This small part holds the free end of an M.2 SSD card. The card is 0.80 ±0.08 mm thick and ends in a half-round notch of 3.5 mm diameter, with a ground pad around it that should connect to the case.

Heights count from the top of a 5 mm aluminium boss with an M2 thread 2.98 mm deep, on the notch's axis. The card's underside lies at 1.70 mm, its top at 2.50 mm. The cover is at 4.8 mm, and any screw head must stay below it. The end wall is 3.4 mm behind the axis. Socket springs and a soft pad push the card up with about 10 N.

The customer moves the part between four such bosses to suit the card's length, working with one hand and a small screwdriver. Make 1,500 a year.

The customer has one hand free, so the part should ride on the card rather than be balanced under it. I make it a grooved spool: a 3.3 mm neck enters the 3.5 mm notch, and 4.8 mm flanges overlap the card by 0.65 mm above and below. The 0.9 mm groove takes the thickest card, 0.88 mm. Its upper face is at 2.50 mm, where the card is pushed up against it and makes the ground contact.

Both flanges are 1.6 mm thick, so either end can go down. The total is 4.1 mm, which leaves 0.7 mm under the cover for a 0.5 mm screw head.

A 2.4 mm bore passes the M2 screw with 0.2 mm of float all round, to take up errors in the card's position. The neck wall is then 0.45 mm. Tightened to 0.15 N m, the screw pulls about 375 N, or 93 MPa on the neck's 4.0 mm², which half-hard C360 brass bears. It is turned, drilled and parted off bar.

CAD program (CadQuery, mm):

```python
"""Post."""

import cadquery as cq

M2_CLEAR = 2.4
POST_D, POST_FLANGE, POST_EDGE = 4.8, 1.6, 0.15
POST_NECK, POST_GROOVE, POST_BORE = 3.3, 0.9, M2_CLEAR  # the groove takes the card's notch
POST_H = 2 * POST_FLANGE + POST_GROOVE

groove = (
    cq.Workplane("XY")
    .workplane(offset=POST_FLANGE)
    .circle(POST_D)
    .circle(POST_NECK / 2)
    .extrude(POST_GROOVE)
)

post = (
    cq.Workplane("XY")
    .circle(POST_D / 2)
    .extrude(POST_H)
    .faces("|Z")
    .edges()
    .chamfer(POST_EDGE)
    .cut(groove)
    .faces(">Z")
    .workplane()
    .hole(POST_BORE)
)

result = post
```
